The front of the scroll saw's control box needs its cover, which carries the main switch and the speed control. Positions are from the cover's centre, seen from the front.

The box's mouth measures 101.4 x 76.4 mm outside, with corners of about 4 mm radius. It has holes for 2.9 mm tapping screws 45 mm to each side and 32.5 mm above and below.

The switch has a 46 x 26 mm body centred 19 mm left and 7 mm up. It snaps into a panel 3 mm thick, and its rim is 54 x 31 mm. The speed control has an 8 mm threaded bush, 6.5 mm long from the cover's back, centred 30 mm right and 5 mm up, with a 2 mm nut. Its 18 mm knob turns through 270 degrees, and the user must be able to see the setting.

Mains parts sit right behind. The stop button gets pressed hard. Yearly need: 12,000.

Mains terminals behind the cover call for a material that does not carry a flame, so I mould it in ABS of grade V0.

The switch's barbs fix the thickness at 3 mm. That also suits the speed control: with its 2 mm nut, 5 mm of the 6.5 mm bush is used. The outline matches the box's mouth at 101.4 x 76.4 mm, so no ledge is left to collect dust. The edges have 3 degrees of draft and the front is rounded by 0.8 mm.

The switch's opening is 46.1 x 26.1 mm. That small gap leaves the rim overlapping by nearly 4 mm at the ends and 2.4 mm above and below, which takes the force of a hard press. The bush has an 8.2 mm hole, and the four screws have 3.2 mm holes.

Seven marks, 45 degrees apart, cover the knob's 270 degrees. They are sunk 0.4 mm and centred on a 12 mm radius, so they show outside the knob.

The model, in CadQuery:

```python
"""Panel."""

import cadquery as cq

BOX_W = 102
BOX_H = 77
PANEL_T = 3
PANEL_SCREWS = [(x * (BOX_W / 2 - 6), y * (BOX_H / 2 - 6)) for x in (-1, 1) for y in (-1, 1)]
START_STOP, START_STOP_BODY, SPEED_KNOB = (-19, 7), (46, 26), (30, 5)
POT_BUSH = 8

plan = cq.Sketch().rect(BOX_W - 2 * 0.3, BOX_H - 2 * 0.3).vertices().fillet(4 - 0.3)

result = (
    cq.Workplane("XY")
    .placeSketch(plan)
    .extrude(PANEL_T, taper=3)
    .faces(">Z")
    .edges()
    .fillet(0.8)
    .faces(">Z")
    .workplane(origin=(0, 0, PANEL_T))
    .pushPoints(PANEL_SCREWS)
    .hole(3.2)
    .moveTo(*START_STOP)
    .rect(START_STOP_BODY[0] + 0.1, START_STOP_BODY[1] + 0.1)
    .cutBlind(-PANEL_T - 1)
    .moveTo(*SPEED_KNOB)
    .hole(POT_BUSH + 0.2)
    .center(*SPEED_KNOB)
    .polarArray(12, -45, 45, 7, fill=False)
    .rect(3, 1)
    .cutBlind(-0.4)
)
```
